The tail of a robot fish swings on an upright axis behind the hull. This piece is the fixed half of that hinge. Datum: the axis, at the tail's mid-height.
1. Hull: a flat bulkhead 35 mm ahead of the axis, with four M4 threads on a 40 mm square about the datum's height.
2. Motor, carried by the tail: a horn of 28 mm whose top face is 32 mm up, with four M3 threads on a 20 mm circle, at 45° to the centre line, and a central screw.
3. Opposite it, a flanged plain bush for an 8 mm seat, 4 mm long with its 1 mm flange. The face it lies on is 32 mm down.
4. Horn and bush must be in line.
5. The tail swings ±42°. Motor and frame sweep a radius of 28 mm between the two.
6. Torque 4 N m in swimming, 9 N m if the tail jams.
7. Under water, chlorinated at times. Ten a year.

The tail has to be held above and below with the motor between, which makes a U. Milled from solid, most of the block would become chips. I cut it from 3 mm 5052 sheet, which bends well, and anodise it. The bush's seat and the horn's holes are made after bending, in one jig, so the bends' scatter doesn't put them out of line.

The arms are 64 mm apart inside and 28 wide, like the horn, with round ends. The web's inner face lies 32 mm from the axis and clears the 28 mm sweep. Its wings widen it to 52 mm for the M4 screws and end 4 mm short of the bends.

All the torque enters through the horn's arm and twists the 28 × 3 strip beside its bend. At 4 N m that is 4,000 / (0.31 × 28 × 3²) = 51 MPa, about half the yield in shear. A jam at 9 N m gives 115 MPa, about at yield, so the fork may take a slight set and has to be checked after one.

CAD program (CadQuery, mm):

```python
"""Hull fork."""

import cadquery as cq

CLEAR = {2: 2.4, 2.5: 2.9, 3: 3.4, 4: 4.5, 5: 5.5}  # clearance holes, ISO 273 medium
BULKHEAD_X = 477
BULKHEAD_T = 18
TAIL_MOUNT = 40
HORN_TOP = 17
ROOT_HORN_TOP = 23
ROOT_HORN_PCD = 20
FORK_T, FORK_GAP, FORK_HORN_HOLE = 3, 52, 6.4
BUSH = (6, 8, 4, 12, 1)  # bore, housing, length, flange, its thickness
TAIL_X = 530
FORK_BEND = 3
HULL_FORK_W = 28
EAR_Z = FORK_GAP / 2 - HORN_TOP
HULL_FORK_GAP, HULL_FORK_WEB = 2 * (EAR_Z + ROOT_HORN_TOP), (52, 50)
HULL_FORK_REACH = TAIL_X - BULKHEAD_X - BULKHEAD_T


def fork(reach, gap, width, horn_pcd):
    """A U of sheet about the joint's axis, open toward -x: one arm on the servo's horn, one round the idler bush."""
    inner, outer = gap / 2, gap / 2 + FORK_T
    bend = FORK_BEND + FORK_T
    u = (
        cq.Workplane("XZ")
        .moveTo(-width, outer)
        .lineTo(reach - bend, outer)
        .tangentArcPoint((bend, -bend))
        .lineTo(reach, -outer + bend)
        .tangentArcPoint((-bend, -bend))
        .lineTo(-width, -outer)
        .lineTo(-width, -inner)
        .lineTo(reach - bend, -inner)
        .tangentArcPoint((FORK_BEND, FORK_BEND))
        .lineTo(reach - FORK_T, inner - FORK_BEND)
        .tangentArcPoint((-FORK_BEND, FORK_BEND))
        .lineTo(-width, inner)
        .close()
        .extrude(width / 2, both=True)
    )
    outline = (
        cq.Workplane("XY")
        .moveTo(0, -width / 2)
        .lineTo(reach, -width / 2)
        .lineTo(reach, width / 2)
        .lineTo(0, width / 2)
        .threePointArc((-width / 2, 0), (0, -width / 2))
        .close()
        .extrude(gap, both=True)
    )
    horn_hole = cq.Workplane("XY").circle(FORK_HORN_HOLE / 2).extrude(gap)
    horn_screws = cq.Workplane("XY").polarArray(horn_pcd / 2, 45, 360, 4).circle(CLEAR[3] / 2).extrude(gap)
    bush_hole = cq.Workplane("XY").circle(BUSH[1] / 2).extrude(-gap)
    return u.intersect(outline).cut(horn_hole).cut(horn_screws).cut(bush_hole)


web = (
    cq.Workplane("YZ", origin=(HULL_FORK_REACH, 0, 0))
    .rect(*HULL_FORK_WEB)
    .extrude(-FORK_T)
    .edges("|X")
    .fillet(5)
)
web_holes = (
    cq.Workplane("YZ", origin=(HULL_FORK_REACH, 0, 0))
    .rarray(TAIL_MOUNT, TAIL_MOUNT, 2, 2)
    .circle(CLEAR[4] / 2)
    .extrude(-FORK_T)
)

result = fork(HULL_FORK_REACH, HULL_FORK_GAP, HULL_FORK_W, ROOT_HORN_PCD).union(web).cut(web_holes)
```
